Behind a battery's front panel, a display has to be pressed forward into its frame with about 100 N, spread by two foam strips, 100 × 6 and 2 thick, at y ±30.5 from the screen's middle. The panel's opening is 130 × 80; measured back from the panel's rear face, the display ends at 9.0, and the frame's four bosses, for 2.9 tapping screws at x ±57.5, y ±28, end at 10.4. A socket at x −30 to −20, y ±7 sticks out to 19.8 and takes its plug from the left, and a circuit board's plate begins at 22. Three hundred batteries a year each need one.

The foam needs an even, repeatable squeeze, so the clamp seats on the bosses' ends. That puts its inner face 1.4 behind the display at the screws, and up to 0.2 more midway between them, where the back springs less. So 2 mm strips are pressed to between 1.4 and 1.6 whatever the screws' torque.

It is a channel, 128 × 88, of 1.5 mm galvanised sheet, lasered and bent. Its two legs reach forward to the panel and stand at y 42.5 to 44, just outside the 80 mm opening. They stiffen the back, and the screws pull frame and clamp together on the panel between them. If legs and bosses landed at the same moment, legs bent 0.2 short would leave the frame 0.2 loose on the panel. So the legs reach 0.3 further than the bosses, and are 12.2 over all; the screws spring the back down onto the bosses, with about 150 N each. Legs bent 0.2 short still keep 0.1 of that spring.

Holes of 3.4 take the four screws. A window 26 × 20, centred at x −25, lets the socket through and leaves 8 mm on the left for its plug. The back lies at most 12.2 behind the panel, well before the board's plate.

CAD program (FreeCAD, mm):

```python
"""Screen clamp. A channel over the screen's back, whose legs bear on the panel. Origin: middle of the back, outside; z points forward, to the panel.
SCREEN_BACK and BEZEL_BOSS_L are measured from the panel's front face, PANEL before its rear face."""

import FreeCAD as App
import Part
from FreeCAD import Vector

SHEET = 1.5  # the clamp's thickness, and the inside radius of its bends
PANEL = 2
CLEAR = {3: 3.4, 4: 4.5, 5: 5.5, 6: 6.6, 8: 9}  # ISO 273 clearance holes
HEADER_DEEP = 10
SCREEN_BACK = 11
BEZEL_BOSSES = (115, 56)
SCREEN_CLAMP, CLAMP_WINDOW = (128, 88), (26, 20, 3)
CLAMP_SPRING = 0.3  # how much further than the bosses the legs reach; the screws spring the back down by it
SCREEN_FOAM_SQUEEZED = 1.4
BEZEL_BOSS_L = SCREEN_BACK + SCREEN_FOAM_SQUEEZED
SCREEN_PLUG_X = -30


def bar(length, width, height, z, r):
    """A bar along x, centred in x and y, standing on z, with radius r on its two long bottom edges."""
    box = Part.makeBox(length, width, height, Vector(-length / 2, -width / 2, z))
    edges = [e for e in box.Edges if abs(e.CenterOfMass.x) < 1e-6 and abs(e.CenterOfMass.z - z) < 1e-6]
    return box.makeFillet(r, edges)


half, leg = SCREEN_CLAMP[1] / 2, BEZEL_BOSS_L + SHEET - PANEL + CLAMP_SPRING
outside = bar(SCREEN_CLAMP[0], 2 * half, leg, 0, 2 * SHEET)
inside = bar(SCREEN_CLAMP[0], 2 * (half - SHEET), leg, SHEET, SHEET)
part = outside.cut(inside)

holes = [
    Part.makeCylinder(CLEAR[3] / 2, SHEET, Vector(x * BEZEL_BOSSES[0] / 2, y * BEZEL_BOSSES[1] / 2, 0))
    for x in (-1, 1)
    for y in (-1, 1)
]
length, width, radius = CLAMP_WINDOW
window = Part.makeBox(length, width, SHEET, Vector(SCREEN_PLUG_X + HEADER_DEEP / 2 - length / 2, -width / 2, 0))
window = window.makeFillet(radius, [e for e in window.Edges if abs(e.CenterOfMass.z - SHEET / 2) < 1e-6])

result = part.cut(holes + [window]).removeSplitter()
Part.show(result)
```
